- Supports the free end of an electronics chassis inside a round pressure canister, mainly while the chassis slides in.
- Datum: canister axis; x across, y downward.
- Canister bore: 226 mm where this part sits, opening to 230 mm over the last 25 mm at each end.
- Chassis: an aluminium sheet, 190 mm wide, lying between y = 0 and 5. It ends against this part and is welded to it.
- Two clamp rails run along the chassis edges. Their M6 cap screws, heads 10 mm across, face this part at x = ±104, y = 2.5. A long key must reach them after the chassis is in.
- Leak-probe wires pass near (12, -62) and return near (12, 60).
- The canister's end plug stops 15 mm beyond.
- Load: about 40 N, half the chassis weight.
- Dry air. One a year.

This is a guide that has to leave the screws behind it within reach. A 225 mm disc leaves 0.5 mm all round in the bore, so it slides in yet keeps the chassis central.

It is laser cut from 5 mm 5052 aluminium, the same thickness as the chassis, and welds to it. At 40 N, strength doesn't decide the thickness.

Two notches, 20 mm high, open at the rim and begin 97 mm from the axis. They give the key 5 mm above and below each screw head and 2 mm on its inner side. They also stop 2 mm short of the chassis edge, so its full width can be welded.

Two 70 mm holes, centred 60 mm above and below the axis, pass the probe wires and lighten the disc. They leave 17.5 mm of rim and a 50 mm bridge where the chassis is attached.

The part in CadQuery (millimetres):

```python
"""Chassis end. It carries the free end of the chassis in the canister's bore; a long key reaches the screws of the wedge locks through its two notches."""

import cadquery as cq

SIDES = (-1, 1)
CAN_BORE = 115  # radius of the wider bore at the canister's ends; where this part sits it is 113
CHASSIS_T = 5
CHASSIS_END_R = CAN_BORE - 2.5
WEDGE_KEY, WEDGE_NOTCH = (104, 2.5), (97, 20)  # where the screw that spreads a wedge lock, or clamp rail, lies; where the notch for its key begins, and how wide that is

notches = (
    cq.Workplane("XY")
    .pushPoints([(s * (WEDGE_NOTCH[0] + 20), WEDGE_KEY[1]) for s in SIDES])
    .rect(40, WEDGE_NOTCH[1])
    .extrude(CHASSIS_T)
    .edges("|Z")
    .fillet(4)
)

result = (
    cq.Workplane("XY")
    .circle(CHASSIS_END_R)
    .pushPoints([(0, s * 60) for s in SIDES])
    .circle(70 / 2)
    .extrude(CHASSIS_T)
    .cut(notches)
)
```
